- Planet of a gearbox's output stage; three share the load between a sun and a fixed ring.
- Datum: its own pin axis, 14.4 mm from the gearbox axis.
- Sun: 24 teeth. Ring: 72 internal teeth, tips at 42.3 mm diameter. Module 0.6, 20°.
- Pin: 6 h6, hardened. Fifteen loose needle rollers, 1.5 mm across and 13.8 long, run between pin and planet, directly on both.
- Ends: 14.2 mm between two thrust washers, 11 mm across.
- Force: 347 N lasting at each mesh, so 694 N on the rollers; double for moments.
- Speed on the pin: 450 rpm.
- The teeth are loaded on both flanks in every turn.
- Packed with grease for life.
- Three per gearbox, 9,000 a year.

Ring and sun fix the tooth count: (72 - 24)/2 = 24, so the planet is 15.6 mm over its tips. It uses nearly all the room between the washers, at 14 mm wide with 0.2 mm of play, because flank stress falls as the face grows.

The bore is the rollers' outer raceway, so it must be as hard as a bearing ring. That suits 20MnCr5: turned, hobbed, case-hardened, and the bore ground afterwards to true it after hardening. Pin and two rollers add up to 9 mm, and the bore is 9.01. More play would show up as backlash at the output.

Between bore and tooth roots 1.9 mm of rim remains, about 1.4 times the tooth depth, to keep the rim stiff under teeth pushed from both sides. Each tooth is thinned by 0.025 mm for running clearance. Chamfers on the tooth ends and the bore edges remove burrs and help the gear into mesh.

The model, in build123d:

```python
"""Second planet."""

import math
from build123d import *

EDGE = 0.3
MODULE, PRESSURE_ANGLE = 0.6, 20
THINNING = 0.025  # off each tooth; that of both gears is the backlash of a mesh
RING_TEETH = 72
SUN_TEETH = {1: 18, 2: 24}
PLANET_TEETH = {stage: (RING_TEETH - teeth) // 2 for stage, teeth in SUN_TEETH.items()}
PLANET_W = {1: 6, 2: 14}  # the second stage carries four times the torque
PLANET_BORE = 9.01  # G6, the needles' outer raceway
CAGE_L = {1: 14, 2: 22}


def half_section(*corners):
    """The sketch of a turned piece, from corners (diameter, z) or (diameter, z, chamfer)."""
    with BuildSketch(Plane.XZ) as section:
        Polygon(*[(d / 2, z) for d, z, *_ in corners], align=None)
        for d, z, size in (corner for corner in corners if len(corner) == 3):
            chamfer(section.vertices().sort_by_distance((d / 2, z))[0], size)
    return section.sketch


def involute_teeth(teeth, thinning, root, low, high, tip):
    """A toothed outline with a tooth on +x. The flanks run from low to high, the arcs between them pass root and tip (modules from the pitch circle)."""
    pitch_r, angle = MODULE * teeth / 2, math.radians(PRESSURE_ANGLE)

    def point(height, turn):
        return Vector(pitch_r + height * MODULE, 0).rotate(Axis.Z, turn)

    def half_tooth(height):
        roll = math.acos(min(1, pitch_r * math.cos(angle) / (pitch_r + height * MODULE)))
        return math.degrees((math.pi * MODULE / 2 - thinning) / (2 * pitch_r) + math.tan(angle) - angle - math.tan(roll) + roll)

    heights, step = [low + (high - low) * k / 6 for k in range(7)], 360 / teeth
    with BuildSketch() as outline:
        with BuildLine():
            for turn in (k * step for k in range(teeth)):
                rising = Spline([point(h, turn - half_tooth(h)) for h in heights])
                falling = Spline([point(h, turn + half_tooth(h)) for h in reversed(heights)])
                ThreePointArc(rising @ 1, point(tip, turn), falling @ 0)
                ThreePointArc(falling @ 1, point(root, turn + step / 2), point(low, turn + step - half_tooth(low)))
        make_face()
    return outline.sketch


def spur_outline(teeth, thinning):
    return involute_teeth(teeth, thinning, -1.25, -1, 1, 1)


def tip_diameter(teeth):
    return MODULE * (teeth + 2)


stage = 2

blank, width = tip_diameter(PLANET_TEETH[stage]) + 2 * EDGE, PLANET_W[stage]
with BuildPart() as gear:
    revolve(half_section((PLANET_BORE, 0, EDGE), (blank, 0, 2 * EDGE), (blank, width, 2 * EDGE), (PLANET_BORE, width, EDGE)), Axis.Z)
    extrude(spur_outline(PLANET_TEETH[stage], THINNING), CAGE_L[stage], both=True, mode=Mode.INTERSECT)

result = gear.part
```
